A whip aerial of 1.5 mm spring wire, 290 mm long, stands on the hull of a radio-controlled submarine. Design the foot that holds it, takes its signal through the hull to the receiver's thin soldered lead, and lets no water in at 3 m. It screws into a bush on the hull: outer face 13 mm across, O-ring 6 × 1.5 in a counterbore 10 mm wide and 1.15 mm deep, then M6 × 1 down to 12 mm below the face, with free room beyond. Hands will bend the wire over, which puts up to 0.5 N·m on its foot. The live metal must be insulated from the water. Yearly need: 10.

The foot is conductor, seal and support in one, so I make it a single turned brass piece: brass solders well and needs no separate feed-through.

The whip's hole is 1.6 mm across and 8 mm deep from the top. The receiver's lead has its own cup of 1.6 mm, 4 mm deep, in the lower end. Between them 16 mm of metal stays solid, so no leak path exists even if a solder joint fails.

A 12 mm head covers the 10 mm counterbore and squeezes the ring 23%. Above it a cone tapers from 7 to 5 mm, 14 mm above the seat. The narrowest section is the 4.6 mm thread relief: 0.5 N·m there gives 500 / 9.6 = 52 MPa, which brass bears easily. The relief is 2 mm long, so the thread stays clear of the ring. Paint goes on after soldering and insulates the metal.

The model, in build123d:

```python
"""Aerial base."""

from build123d import *

LEAD = 0.5  # lead-in chamfer
STUD_THREAD = 6
STUD_LENGTH = 14
STUD_RELIEF_D = 4.6
STUD_RELIEF = 2
AERIAL_HEAD_D, AERIAL_HEAD, AERIAL_NECK_D, AERIAL_HEIGHT = 12, 5, 5, 14
WHIP_HOLE, AERIAL_CUP = 1.6, 4
WHIP_SUNK = 8


def half(*corners):
    """Half section of a round piece through (diameter, z) corners; (d, z, c) is chamfered, (d, z, r, "R") rounded."""
    with BuildSketch(Plane.XZ) as section:
        with BuildLine():
            Polyline([(d / 2, z) for d, z, *_ in corners], close=True)
        make_face()
        for d, z, *edge in corners:
            if edge:
                (fillet if edge[1:] else chamfer)(section.vertices().sort_by_distance((d / 2, z, 0))[0], edge[0])
    return section.sketch


def stud():
    """A thread below z = 0, from the axis at its tip to the relief groove under the head."""
    return [(0, -STUD_LENGTH), (STUD_THREAD, -STUD_LENGTH, 0.7), (STUD_THREAD, -STUD_RELIEF), (STUD_RELIEF_D, -STUD_RELIEF), (STUD_RELIEF_D, 0)]


with BuildPart() as base:
    revolve(half(*stud(), (AERIAL_HEAD_D, 0, 0.3), (AERIAL_HEAD_D, AERIAL_HEAD, LEAD), (AERIAL_NECK_D + 2, AERIAL_HEAD),
                 (AERIAL_NECK_D, AERIAL_HEIGHT), (0, AERIAL_HEIGHT)), Axis.Z)
    with Locations((0, 0, AERIAL_HEIGHT)):
        Hole(WHIP_HOLE / 2, WHIP_SUNK)
    with Locations((0, 0, -STUD_LENGTH)):
        Hole(WHIP_HOLE / 2, AERIAL_CUP)  # solder cup for the receiver's lead

result = base.part
```
